This is the sample block of a 96-well thermal cycler. It must heat at 2.5 °C/s with 400 W, so it may store at most 160 J/K.

Datum: centre of the underside. Wells are 8 x 12 at 9 mm pitch for 0.2 ml tubes: 17 degree cone, 5.6 mm mouth, at least 10 mm deep. A plate's skirt, 125 x 83 mm inside, drops around the block. Lid force is 250 N.

Below lie six modules, 30 x 30 mm, at x = 0 and ±35, y = ±18. Eight M3 screws come up at x = ±17.5 and ±52.5, y = ±18, reach 5.5 mm in and pull 1,000 N each. Three sensors, 2.2 mm wide and 1.1 mm high, lie against the underside at x = 0 and ±36, from y = -34 to -15, and must not hold it off the modules. A sponge gasket seals the rim, within an opening of 119 x 77 mm.

Build rate: 1,500 a year.

Heat storage decides the shape. Solid metal around the wells would hold about 220 J/K, so I mill pockets between them from above. What remains is thin cups, about 0.8 mm thick at the mouth, joined by 1 mm webs on a 2.2 mm floor. I estimate 148 g and 132 J/K.

The material is 6061, milled, with the wells polished before anodising so that tubes come out easily. Each well is 10.4 mm deep. The cone bears over 8.7 mm, and the tube's tip hangs free in a 3 mm hole below.

No pocket is cut at the eight screws. The metal left there takes blind M3 threads, which stay shut at the top. The ends are cut back too, except for lugs at the outer screws.

The floor spreads into a flange of 118 x 76 mm for the gasket. Three slots, 2.5 mm wide and 1.2 mm deep, sink the sensors below the contact face.

The model, in CadQuery:

```python
"""Block."""

import math
import cadquery as cq

BLOCK_H = 13
PITCH, COLUMNS, ROWS = 9, 12, 8  # wells 96, pitch 9
WELL_D, WELL_ANGLE, TIP_D, WELL_DEPTH = 5.6, 17, 3, 10.4  # tube 0.2 hole: the cone bears, the tip hangs free
CONE_DEPTH = (WELL_D - TIP_D) / 2 / math.tan(math.radians(WELL_ANGLE / 2))
BLOCK_BODY, BLOCK_FLANGE, FLANGE_H = (111, 70.5), (118, 76), 2.2  # the body stands inside the 125 x 83 of a plate's skirt, the flange just below it
PELTIER_PITCH = 35
PELTIER_Y = 2 * PITCH
CLAMP_SCREWS = [(i * PELTIER_PITCH / 2, j * PELTIER_Y) for j in (-1, 1) for i in (-3, -1, 1, 3)]  # one on each side of every module
POCKET_TIP, POCKET_R = 2.75, 1.25  # the pockets leave thin cups joined by webs
POCKET_ARC = math.hypot(PITCH / 2, PITCH / 2 - POCKET_TIP)
POCKETS = [(i * PITCH, j * PITCH) for j in range(-4, 5) for i in range(-6, 7) if all(math.dist((i * PITCH, j * PITCH), screw) > PITCH / 2 for screw in CLAMP_SCREWS)]
END_CUT, END_CUTS = (10, 29), [(s * 58.25, j * 2 * PELTIER_Y) for s in (1, -1) for j in (-1, 0, 1)]  # they leave lugs for the outer screws
ZONES = [-4 * PITCH, 0, 4 * PITCH]
SLOT_W, SLOT_DEPTH, SLOT_Y = 2.5, 1.2, (-34.3, -15)  # sensor slots


def tan(angle):
    return math.tan(math.radians(angle))


def polar(r, angle):
    return r * math.cos(math.radians(angle)), r * math.sin(math.radians(angle))


def turned(points):
    """A half section (r, z), revolved."""
    return cq.Workplane("XZ").polyline(points).close().revolve(360, (0, 0, 0), (0, 1, 0))


# each side of a pocket is an arc about the nearest well
pocket = cq.Workplane("XY", origin=(0, 0, FLANGE_H)).moveTo(POCKET_TIP, 0)
for angle in range(0, 360, 90):
    pocket = pocket.threePointArc(polar(math.hypot(PITCH / 2, PITCH / 2) - POCKET_ARC, angle + 45), polar(POCKET_TIP, angle + 90))
pocket = pocket.close().offset2D(POCKET_R).extrude(BLOCK_H - FLANGE_H)

end_cut = (
    cq.Workplane("XY", origin=(0, 0, FLANGE_H))
    .box(*END_CUT, BLOCK_H - FLANGE_H, centered=(True, True, False))
    .edges("|Z")
    .fillet(3)
)
well = turned([(0, 0), (WELL_D / 2, 0), (TIP_D / 2, -CONE_DEPTH), (TIP_D / 2, -WELL_DEPTH), (0, -WELL_DEPTH - TIP_D / 2 * tan(20))])
clamp_hole = turned([(0, 0), (1.5, 0), (1.5, 7), (1.25, 7), (1.25, 9), (0, 9.45)])
slots = (
    cq.Workplane("XY")
    .pushPoints([(x, sum(SLOT_Y) / 2) for x in ZONES])
    .slot2D(SLOT_Y[1] - SLOT_Y[0] + SLOT_W, SLOT_W, 90)
    .extrude(SLOT_DEPTH)
)

body = (
    cq.Workplane("XY", origin=(0, 0, FLANGE_H))
    .box(*BLOCK_BODY, BLOCK_H - FLANGE_H, centered=(True, True, False))
    .cut(cq.Workplane("XY").pushPoints(END_CUTS).eachpoint(lambda loc: end_cut.val().moved(loc)))
    .cut(cq.Workplane("XY").pushPoints(POCKETS).eachpoint(lambda loc: pocket.val().moved(loc)))
)
result = (
    cq.Workplane("XY")
    .box(*BLOCK_FLANGE, FLANGE_H, centered=(True, True, False))
    .edges("|Z")
    .fillet(2)
    .union(body)
    .cut(
        cq.Workplane("XY", origin=(0, 0, BLOCK_H))
        .rarray(PITCH, PITCH, COLUMNS, ROWS)
        .eachpoint(lambda loc: well.val().moved(loc))
    )
    .cut(cq.Workplane("XY").pushPoints(CLAMP_SCREWS).eachpoint(lambda loc: clamp_hole.val().moved(loc)))
    .cut(slots)
)
```
